Off its rail, a linear guide block would lose the lower row of balls on each side. One of these per side holds them in, fitted by hand over balls already laid in place. Datum: rail centreline, bed, mid-length of the block; one side described.

- Balls 2.381 mm, centres 16.6 mm out, height 6.1 mm. The raceway's upper edge is 16.6 mm out, height 7.37 mm.
- The rail's neck is a hollow of 0.7 mm radius centred 14.9 mm out, height 5.6 mm; no contact allowed.
- End caps from 17.5 to 23.5 mm each way. Across each outer face runs a groove 1.12 mm high at height 5.6 mm, its floor 22.4 mm from mid-length. It ends 23.2 mm out in a pit 2.2 mm deep.
- A plate later covers the groove.
- Ball weight and handling knocks only; grease and coolant mist.
- 40,000 a year.

It has to spring over the caps and hold by itself, so it is bent from 1 mm spring wire in 301, which also stands the coolant mist. All bends lie in one plane.

The wire runs along the centre of the rail's neck, 0.2 mm clear all round. There it leaves a mouth of 1.96 mm to the raceway's edge, too narrow for a ball, and clears the balls by 0.08 mm.

Between hook centrelines it measures 45.9 mm, which gives 0.05 mm of play at each end. Each hook turns outward on a 1.6 mm radius and ends in a barb, bent back 60°, that snaps into the pit.

Taken as supported at its ends, it gives 48EI/L³ = 4.7 N/mm at mid-span. A ball needs 0.42 mm more room, or about 2 N, so it holds the balls' weight but not against a hard knock or a pressing finger.

The part in FreeCAD (millimetres):

```python
"""Retaining wire. x counts from the rail's centreline, y from the block's mid-length; z = 0 is the wire's own plane, 5.6 mm above the bed."""

from math import cos, radians, sin, tan
import FreeCAD as App
import Part
from FreeCAD import Vector

WIRE_D = 1
WIRE_X = 14.9
WIRE_L = 45.9
HOOK_L, HOOK_R, BARB_L, BARB_ANGLE = 6.8, 1.6, 1.2, 60


def wire_path(length=WIRE_L, barb=BARB_L):
    x, y = WIRE_X + HOOK_L, length / 2
    a = radians(BARB_ANGLE)
    # centres of the two bends
    x1, x2, yc = WIRE_X + HOOK_R, x - HOOK_R * tan(a / 2), y - HOOK_R
    half = [
        Vector(WIRE_X, yc, 0),
        Vector(x1 - HOOK_R * cos(radians(45)), yc + HOOK_R * sin(radians(45)), 0),
        Vector(x1, y, 0),
        Vector(x2, y, 0),
        Vector(x2 + HOOK_R * sin(a / 2), yc + HOOK_R * cos(a / 2), 0),
        Vector(x2 + HOOK_R * sin(a), yc + HOOK_R * cos(a), 0),
        Vector(x + barb * cos(a), y - barb * sin(a), 0),
    ]
    pts = [Vector(p.x, -p.y, 0) for p in reversed(half)] + half

    # straight and bend in turn, then the last straight
    edges = []
    for i in range(0, 12, 3):
        edges.append(Part.makeLine(pts[i], pts[i + 1]))
        edges.append(Part.Arc(pts[i + 1], pts[i + 2], pts[i + 3]).toShape())
    edges.append(Part.makeLine(pts[12], pts[13]))
    return Part.Wire(edges), pts[0], pts[1] - pts[0]


path, start, direction = wire_path()
profile = Part.Wire([Part.makeCircle(WIRE_D / 2, start, direction)])
wire = path.makePipeShell([profile], True, False)

result = wire
Part.show(result)
```
